At the top of a stacker's inner mast, two chain sheaves turn on roller bearings between pairs of hanger plates. Each sheave needs an axle that can be taken out.
- Bearing: 25 mm bore, 30 mm wide, with a 4 mm spacer ring at each side. Its inner ring must not creep.
- Hangers: 8 mm thick, 54.4 mm over their outer faces, up to 1 mm more after welding. Their holes are reamed to 24.97 mm.
- Load: 15 kN at the sheave, from both strands of its chain.
- At the inner end, one of the two axles carries a cable pulley on an M8 shoulder screw. The screw's seat must lie 6 mm outside the hanger.
- At the outer end, the carriage passes 9.8 mm from the hanger.
- Quantity: 300 a year.

The bearing sets the diameter. Ground to 25.01 mm, the pin is tight in its inner ring, and 0.04 mm tight in the hangers, so nothing creeps. The sheave bends it by 7,500 N x 15.7 mm = 118 N m, which is 77 MPa in a 25 mm section. 42CrMo4 takes that easily, and stands pressing in and out.

A 32 mm head, 6 mm thick, stops the pin at the inner hanger, and its face is the pulley's seat. An M8 thread 16 mm deep takes the pulley's screw. On the other pin it can take a puller, and on this one too once the pulley is off. The puller's screw must be of grade 12.9. In hangers 64 mm across, 0.04 mm of press gives 142 MPa, so at a friction of 0.12 each hanger holds the pin with 10.7 kN, and the bearing adds some 5 kN: 26 kN in all. An M8 screw of grade 8.8 is good for only 21 kN and could snap; one of grade 12.9 is good for 35 kN.

At the outer end a circlip groove of 23.9 mm starts 55.4 mm from the head, which allows for the 1 mm that the hangers may spread in welding. The pin ends 5 mm beyond the nominal hanger face and so clears the carriage by 4.8 mm. It is turned from bar, grooved, tapped and ground.

The model, in build123d:

```python
"""Sheave pin."""

from functools import cache
from build123d import *

X, Y, Z = Vector(1, 0, 0), Vector(0, 1, 0), Vector(0, 0, 1)
PITCH = {3: 0.5, 4: 0.7, 5: 0.8, 6: 1, 8: 1.25, 10: 1.5, 12: 1.75, 16: 2}
CIRCLIP = {14: (13.4, 1), 20: (19, 1.2), 25: (23.9, 1.2)}  # DIN 471: groove, thickness
NNF5005 = (25, 47, 30)
BALL_PRESS = 0.01
CLIP_END = 5
CLIP_PLAY = 1
SHEAVE_SPACER = 4
HANGER_T = 8
SHEAVE_PIN_HEAD = 6
SHEAVE_PIN_D = NNF5005[0] + BALL_PRESS
HANGER_HALF = NNF5005[2] / 2 + SHEAVE_SPACER + 0.2 + HANGER_T


def at(x, y, z, up=Z, along=None):
    """A place whose own z points along up."""
    return Plane((x, y, z), x_dir=along or (Y if abs(up.X) > 0.9 else X), z_dir=up).location


def boss(d, z0, z1, mode=Mode.ADD):
    with Locations((0, 0, (z0 + z1) / 2)):
        Cylinder(d / 2, abs(z1 - z0), mode=mode)


def bore(d, z0, z1):
    boss(d, z0, z1, Mode.SUBTRACT)


def tapped(d, depth, pitch=None):
    """A blind thread, with its core hole three pitches deeper."""
    pitch = pitch or PITCH[d]
    bore(d, 0, -depth)
    bore(round(d - pitch, 1), 0, -depth - 3 * pitch)


def section(*corners):
    """Half the section of a round piece, as (diameter, z); a third figure chamfers that corner."""
    with BuildSketch(Plane.XZ) as sketch:
        Polygon(*[(c[0] / 2, c[1]) for c in corners], align=None)
        for d, z, size in (c for c in corners if len(c) > 2):
            chamfer(sketch.vertices().sort_by_distance((d / 2, z, 0))[0], size)
    return sketch.sketch


@cache
def make_sheave_pin():
    d, (groove, clip), held, end = SHEAVE_PIN_D, CIRCLIP[25], 2 * HANGER_HALF + CLIP_PLAY, 2 * HANGER_HALF + CLIP_END
    with BuildPart() as pin:
        revolve(section((0, -SHEAVE_PIN_HEAD), (32, -SHEAVE_PIN_HEAD, 0.5), (32, 0), (d, 0), (d, held), (groove, held), (groove, held + clip + 0.1), (d, held + clip + 0.1), (d, end, 0.8), (0, end)), Axis.Z)
        with Locations(at(0, 0, -SHEAVE_PIN_HEAD, -Z)):
            tapped(8, 16)
    return pin.part


result = make_sheave_pin()
```
